- Gives the tray supports of a serving robot something to screw into. It sits inside a post made of aluminium tube with a 2.5 mm wall.
- Datum: the tube's lower end, and the inside of the wall that faces the trays.
- M5 screws come through that wall on its centre line at ten heights, 43 mm apart, from 54 to 441 mm. They reach 5.7 mm past the wall.
- Two countersunk M3 x 8 screws hold the strip in place, at 153 and 411 mm.
- From 415 mm upward another bar leaves only 7 mm behind the wall. The tube is 55 mm wide inside and 495 mm long.
- Load: half of a 10 kg tray per support, with up to 11 N m fore and aft across its two screws.
- Technicians move the trays now and then, so threads are used repeatedly.
- 6,000 a year, in a dry interior.

Tapped straight into the tube, an M5 screw would hold in 2.5 mm of aluminium, about three turns, and would wear with every tray move. Loose nuts could not be reached inside the tube. One steel strip with all ten threads solves both.

It is S235 flat bar, 14 x 6 mm. The 6 mm thickness uses the whole 5.7 mm of screw, about seven turns, and still passes the bar behind it with 1 mm to spare. The pair of screws sees 11 N m / 43 mm = 256 N sideways, little for M5.

The strip is sawn to 411 mm, 12 mm beyond the outermost threads, then drilled and tapped. Two M3 threads fix it to the wall, so it stays put when all the trays are off. The hole pattern is on the centre line, so the same piece fits either post.

CAD program (build123d, mm):

```python
"""Threaded strip. The tube's lower end is at z = 420, and the inside of the wall that faces the trays at x = 0."""

import math
from build123d import *

STRIP, STRIP_ENDS, STRIP_SCREWS = (6, 14), (462, 873), [(0, 573), (0, 831)]
STATION_PITCH = 43
STATION_HOLES = [861 - STATION_PITCH * k for k in range(10)]
CUT = Mode.SUBTRACT


def tan(degrees):
    return math.tan(math.radians(degrees))


def block(xs, ys, zs, mode=Mode.ADD, at=Location()):
    """A box between two values on each axis."""
    spans = [sorted(s) for s in (xs, ys, zs)]
    add(at * Solid.make_box(*(b - a for a, b in spans), Plane(tuple(a for a, _ in spans))), mode=mode)


def bosses(points, d, start, end, plane=Plane.XY, draft=0, mode=Mode.ADD):
    """Round bosses at points of a plane, d across at start and narrowing by draft toward end."""
    way, length = plane.z_dir * math.copysign(1, end - start), abs(end - start)
    seats = [Plane(plane.from_local_coords((a, b, start)), z_dir=way) for a, b in points]
    add([Solid.make_cone(d / 2, d / 2 - length * tan(draft), length, s) if draft else Solid.make_cylinder(d / 2, length, s) for s in seats], mode=mode)


def holes(points, d, start, end, plane=Plane.XY, draft=0):
    bosses(points, d, start, end, plane, draft, CUT)


with BuildPart() as part:
    block((0, STRIP[0]), (-STRIP[1] / 2, STRIP[1] / 2), STRIP_ENDS)
    holes([(0, v) for v in STATION_HOLES], 5, 0, STRIP[0], Plane.YZ)
    holes(STRIP_SCREWS, 3, 0, STRIP[0], Plane.YZ)

result = part.part
```
